To place fertilizer, a field robot's seed meter is given another roller, and this is that roller. It turns in a chamber 102 mm in diameter and 36 mm deep, driven by a 15 mm square hub, 27 mm long, that enters from one side, with 0.9 Nm at up to 115 rpm. A fixed fin 2 mm thick stands at mid-width and reaches in to a radius of 41.4 mm to clear the roller. It must deliver 5 to 20 cm³ of granules a second, evenly. When not in use it's stowed on an M6 screw through its centre. Fertilizer is damp and corrosive. The yearly need is 200.

Granules are measured by volume, so I use many small flutes and not single cells. Sixteen round flutes, 6 mm deep and 28 mm long, hold about 22 cm³ a turn outside the fin's groove. The range asked for then takes 13 to 54 rpm, well inside the motor's speed.

The roller is 100 mm in diameter and 34 mm wide, which leaves 1 mm to the chamber all round. A groove 2.6 mm wide and 9 mm deep lets the fin pass, with 3 mm of wall beneath it. The flutes stop 3 mm short of each face, so granules can't spill out sideways.

Behind the rim the body is hollow, with a 3 mm web and a 30 mm boss. The 15.5 mm square socket has a lead-in and slips over the hub by hand; a 6.6 mm hole takes the stowing screw.

PA12 doesn't corrode. Printing it from powder makes groove, flutes and socket in one piece, and 200 a year wouldn't repay a mould.

CAD program (CadQuery, mm):

```python
"""Fertilizer roller."""

import cadquery as cq

CLEAR = {3: 3.4, 4: 4.5, 5: 5.5, 6: 6.6, 8: 9, 10: 11}  # clearance holes by thread
CELL_D = 100
CELL_W = 34
ROLLER_WALL = 3
EJECTOR_GROOVE = (2.6, 9)
FLUTES, FLUTE_D, FLUTE_W = 16, 12, 28  # 22 cm3 of fertilizer a turn
SQUARE = 15
SQUARE_PLAY = 0.5
SQUARE_END = -10
ROLLER_BOSS = 30


def roller_body():
    """A cup, shut toward the motor, with a square socket that seats on the hub; its rim is thick behind the band of flutes, and grooved for the fin."""
    width, depth = EJECTOR_GROOVE
    cavity = (
        cq.Workplane("XY", origin=(0, 0, ROLLER_WALL))
        .circle(CELL_D / 2 - depth - ROLLER_WALL)
        .circle(ROLLER_BOSS / 2)
        .extrude(CELL_W - ROLLER_WALL)
    )
    groove = (
        cq.Workplane("XY", origin=(0, 0, CELL_W / 2 - width / 2))
        .circle(CELL_D)
        .circle(CELL_D / 2 - depth)
        .extrude(width)
    )
    bore = SQUARE + SQUARE_PLAY
    socket = cq.Workplane("XY").rect(bore, bore).extrude(CELL_W / 2 - SQUARE_END)
    screw = cq.Workplane("XY").circle(CLEAR[6] / 2).extrude(CELL_W)  # for the stowing screw
    lead_in = (
        cq.Workplane("XY")
        .rect(bore + 2, bore + 2)
        .workplane(offset=1)
        .rect(bore, bore)
        .loft()
    )
    return (
        cq.Workplane("XY")
        .circle(CELL_D / 2)
        .extrude(CELL_W)
        .cut(cavity)
        .cut(groove)
        .cut(socket)
        .cut(screw)
        .cut(lead_in)
    )


flutes = (
    cq.Workplane("XY", origin=(0, 0, CELL_W / 2 - FLUTE_W / 2))
    .polarArray(CELL_D / 2, 0, 360, FLUTES)
    .circle(FLUTE_D / 2)
    .extrude(FLUTE_W)
)

result = roller_body().cut(flutes)
```
